A small case on the back of the wrist hides the pipe that spreads air to five fingers. Its lower tray is sewn to a glove. The lid is still to be designed.

All sizes are from the middle of the tray's underside, with y across the wrist and z up.
- The tray's rim is at z = 12. It is 35.8 mm wide and about 82 mm long in y, with blunt gabled ends and side walls about 2 mm thick.
- The pipe, 8 mm across, lies along y with its top at z = 12. Saddles support it at y = ±17. The lid must keep it down.
- Tubes leave through notches in the tray; their tops are at z = 11.5.
- Screws, 2.2 x 6.5 mm, come up from below at (-8.5, -32) and (8.5, 32), heads seated at z = 2.2. Around each, the tray has a socket for 4.6 mm, with its floor at z = 3.6.
- Load: a palm leaning with 100 N.
- It shows, and sleeves brush over it.

With the screws coming from below, the top has no holes. The lid is a shallow ABS moulding, parted at its rim, 36 x 79.5 mm and 4.7 mm high. The ceiling is 2.5 mm thick, the side walls 1.8 mm, the gabled ends 1.7 mm, and the top edge is rounded by 1 mm for sleeves.

Two ribs hang from the ceiling at y = ±17 and end at z = 12, on top of the pipe. They stand right over the saddles, so they hold the pipe down and pass a leaning palm's load straight through it, instead of leaving it all to the ceiling.

Two bosses, 4.6 mm across at the ceiling, reach 10.6 mm down into the tray's sockets, which locate the lid. Each has a 1.75 mm pilot hole. A 6.5 mm screw seated at z = 2.2 ends at z = 8.7, so 5.1 mm of it is in the boss. The rim closes the notches from above and leaves 0.5 mm over the tubes. Bosses and pilots have half a degree of draft, the other walls one degree.

The ceiling is thicker than the side walls to keep sink marks off the top. Where they meet it, the ribs are 1.4 mm thick and the bosses' walls 1.5 mm. Of a 1.8 mm ceiling that would be 78 and 84 %, where about 60 % is the usual limit; of 2.5 mm it is 56 and 61 %.

The model, in FreeCAD:

```python
"""Manifold cover."""

import math

import FreeCAD as App
import Part
from FreeCAD import Vector

DRAFT = 1
RIB_DRAFT = 0.5
ROOT_R = 0.7
COVER_W, COVER_L, COVER_H, COVER_EDGE, COVER_WALL = 36, 81, 16.7, 1, 1.8
COVER_TOP = 2.5  # ribs and boss walls are about 60 % of it, against sink marks
GABLE, GABLE_R, COVER_R = 7, 10, 5  # each end is two flats that meet in a blunt point
TRAY_H = 12
RAIL_D = 8
RAIL_Z = 8
OUTLET_PITCH = 17
COVER_SCREWS = [(-8.5, -32), (8.5, 32)]
COVER_BOSS_Z = 3.6
SMALL_PILOT = 1.75
SMALL_BOSS = 4.6
RIB_T = 1.4


def manifold_plan(z, side=0, end=0):
    """A bar with gabled ends, set in by so much at its sides and at its ends."""
    half, tip = COVER_W / 2 - side, COVER_L / 2 - end
    eave = tip - GABLE * half / (COVER_W / 2)
    points = [(0, -tip), (half, -eave), (half, eave), (0, tip), (-half, eave), (-half, -eave)]
    corners = [Vector(x, y, z) for x, y in points]
    arcs = []
    for i, corner in enumerate(corners):
        radius = (COVER_R if abs(corner.x) > 1 else GABLE_R) - side
        back = (corners[i - 1] - corner).normalize()
        ahead = (corners[(i + 1) % len(corners)] - corner).normalize()
        inward = (back + ahead).normalize()
        angle = back.getAngle(ahead) / 2
        run = radius / math.tan(angle)
        middle = corner + inward * (radius / math.sin(angle) - radius)
        arcs.append((corner + back * run, middle, corner + ahead * run))
    edges = []
    for i, (start, middle, stop) in enumerate(arcs):
        edges.append(Part.Arc(start, middle, stop).toShape())
        edges.append(Part.LineSegment(stop, arcs[(i + 1) % len(arcs)][0]).toShape())
    return Part.Wire(edges)


def drafted_plan(z, height, side=0, end=0):
    """The plan drawn up from z, with every wall leaning in by the draft."""
    lean = height * math.tan(math.radians(DRAFT))
    tip_lean = lean * math.hypot(COVER_W / 2, GABLE) / (COVER_W / 2)
    top = manifold_plan(z + height, side + lean, end + tip_lean)
    return Part.makeLoft([manifold_plan(z, side, end), top], True, True)


def fillet_top(shape, z, radius):
    """Round the edges that lie at height z."""
    return shape.makeFillet(radius, [e for e in shape.Edges if abs(e.CenterOfMass.z - z) < 0.01])


def rectangle(length, width, y, z):
    """A rectangle centred on x = 0 and the given y."""
    a, b = length / 2, width / 2
    return Part.makePolygon([
        Vector(-a, y - b, z), Vector(a, y - b, z), Vector(a, y + b, z), Vector(-a, y + b, z), Vector(-a, y - b, z)
    ])


ceiling = COVER_H - COVER_TOP
outside = fillet_top(drafted_plan(TRAY_H, COVER_H - TRAY_H), COVER_H, COVER_EDGE)
inside = fillet_top(drafted_plan(TRAY_H, ceiling - TRAY_H, COVER_WALL, COVER_WALL), ceiling, ROOT_R)
cover = outside.cut(inside)

# ribs over the rail
rib_end = RAIL_Z + RAIL_D / 2
rib_lean = 2 * (ceiling - rib_end) * math.tan(math.radians(DRAFT))
added = []
for y in (-OUTLET_PITCH, OUTLET_PITCH):
    root = rectangle(RAIL_D, RIB_T, y, ceiling)
    tip = rectangle(RAIL_D - rib_lean, RIB_T - rib_lean, y, rib_end)
    added.append(Part.makeLoft([root, tip], True, True))

# screw bosses and their pilot holes
boss_h = ceiling - COVER_BOSS_Z
boss_lean = boss_h * math.tan(math.radians(RIB_DRAFT))
pilots = []
for x, y in COVER_SCREWS:
    base = Vector(x, y, COVER_BOSS_Z)
    added.append(Part.makeCone(SMALL_BOSS / 2 - boss_lean, SMALL_BOSS / 2, boss_h, base))
    pilots.append(Part.makeCone(SMALL_PILOT / 2, SMALL_PILOT / 2 - boss_lean, boss_h, base))

result = cover.multiFuse(added).removeSplitter().cut(pilots)
Part.show(result)
```
